When a hinged lid falls shut, this part, fixed under it, must press a damper's cap down by 7 mm and take about 510 N. Its seat is a flat pad under the lid, 15 mm wide and 26 mm long fore and aft, with an M4 screw coming down through the middle and 6 mm of it left to hold; from that point, with the lid shut, the hinge pin's axis lies 53 mm to the rear and 22.5 mm down, and the centre of the cap, flat and 10 mm across, lies 21 mm to the rear and 26 mm down. The damper tolerates little side load, so the push should stay near its axis over the whole stroke. It works in dry nitrogen, and production is 60 a year.

The striker swings while the damper moves straight, so the contact must wander as little as possible. I give it a round heel of 5 mm radius. Its centre lies 32.5 mm ahead of the pin and 1.5 mm above it when shut. Over the 7 mm stroke it drifts from 0.5 mm before the cap's centre to 0.6 mm behind it.

The body reaches back from the screw like a bracket, with a sloping back that keeps it deep at the root. The push lands 13.5 mm beyond the edge of the 14 mm seat, so the screw pulls with 510 × 13.5 / 7 = about 980 N. The M4 thread is 10 mm deep, more than the screw's 6 mm. Bending at the seat is about 30 MPa.

It is a 12 mm thick profile milled from 6061-T6, then tumbled and anodised.

CAD program (build123d, mm):

```python
"""Striker. Its round heel bears on the middle of the damper's flat cap, and so pushes along the rod at every angle.
The origin is the middle of its seat, where the screw enters; x points to the rear and y up."""

from build123d import *

WALL = 2
LID_TOP = 244.5
PIN_Z = 218
M4_TAP = (10, 12)  # depths of thread and drill in blind holes
DAMPER_Y = 204
DAMPER_STROKE = 7
STRIKER_Y, STRIKER_W, STRIKER_HEEL, PAD = 183, 12, 5, (26, 15, 2)
STRIKER_Z, STRIKER_TOP = PIN_Z - DAMPER_STROKE / 2, LID_TOP - WALL - PAD[2]  # level with the pin at half stroke, so that it hardly slides
STRIKER_L, STRIKER_H = DAMPER_Y - STRIKER_Y + STRIKER_HEEL - 0.5, STRIKER_TOP - STRIKER_Z
STRIKER = [(-7, 0), (-7, 8 - STRIKER_H), (0, -STRIKER_H), (STRIKER_L, -STRIKER_H), (STRIKER_L, 7 - STRIKER_H), (7, 0)]


def turned(*profile):
    """A solid of revolution about Z from (radius, z) corners."""
    with BuildPart() as p:
        with BuildSketch(Plane.XZ):
            Polygon(*profile, align=None)
        revolve()
    return p.part


def tapped(d, core, depths):
    """The room of a blind tapped hole, from z = 0 down."""
    thread, drill = depths
    return turned((0, 0), (0, -drill), (core / 2, -drill), (core / 2, -thread), (d / 2, -thread), (d / 2, 0))


with BuildPart() as p:
    with BuildSketch() as s:
        Polygon(*STRIKER, align=None)
        fillet(s.vertices().group_by(Axis.Y)[0].sort_by(Axis.X)[-1], STRIKER_HEEL)
    extrude(amount=STRIKER_W / 2, both=True)
    add(tapped(4, 3.3, M4_TAP), rotation=(-90, 0, 0), mode=Mode.SUBTRACT)

result = p.part
```
